- Job: stiffen the front deck of a floor scraper where its supporting side wall ends.
- Datum: the point where the wall's front edge meets the deck's underside.
- Wall: steel, 8 thick, its front edge 48 mm high below the deck.
- Deck: steel, 10 thick, running on forward.
- A wheel axle of 30 mm diameter crosses this part's plane, its centre 67 ahead and 46 below the datum. From there it only moves down.
- Load: two such places share 300 N m of upward bending from the blade.
- Wall and deck are welded to each other and then coated. Two of these parts per machine, 240 a year.

Bending is largest where the wall stops and fades toward the front, so the part should be deep at the wall and shallow ahead.

It is a laser-cut S235 plate, 8 mm thick like the wall, so that the two meet flush and are welded edge to edge. At the wall it has the full 48 mm. Half of 300 N m on 8 x 48² / 6 = 3,070 mm³ is 49 MPa, even without counting the deck.

It runs 66 mm forward and tapers to 8 mm. The taper also makes way for the axle: a rib that kept its 48 mm would run into it, while the slanted edge passes 18 mm clear. The blunt 8 mm end gives the weld something to finish on, and its lower corner is rounded by 2 mm.

The part in build123d (millimetres):

```python
"""Deck rib. Carries the side wall on under the deck.

x runs forward and z up. The datum, where the wall's front edge meets the deck's underside, is at x = 304, z = 103; y = 0 is the middle of the plate.
"""

from build123d import *

HEAD_T = 8
HEAD_EDGE = [(177, -38, 6), (225, -10, 3), (226, 7, 3), (304, 55)]
RIB_END = 370
DECK_W = 103
Y = Vector(0, 1, 0)


def side(y=0):
    """The plane seen from the right: its x, y are x, z."""
    return Plane.XZ.offset(-y)


def outline(points, plane=Plane.XY):
    """A face through these corners; a third number rounds that corner."""
    turn = sum(a[0] * b[1] - b[0] * a[1] for a, b in zip(points, [*points[1:], points[0]]))
    with BuildSketch(plane) as sketch:
        Polygon(*[p[:2] for p in (points if turn > 0 else points[::-1])], align=None)
        for p in points:
            if len(p) > 2:
                fillet(sketch.vertices().sort_by_distance((p[0], p[1], 0))[0], p[2])
    return sketch.sketch


with BuildPart() as rib:
    extrude(outline([HEAD_EDGE[-1], (RIB_END, DECK_W - 8, 2), (RIB_END, DECK_W), (HEAD_EDGE[-1][0], DECK_W)], side()), HEAD_T / 2, Y, both=True)

result = rib.part
```
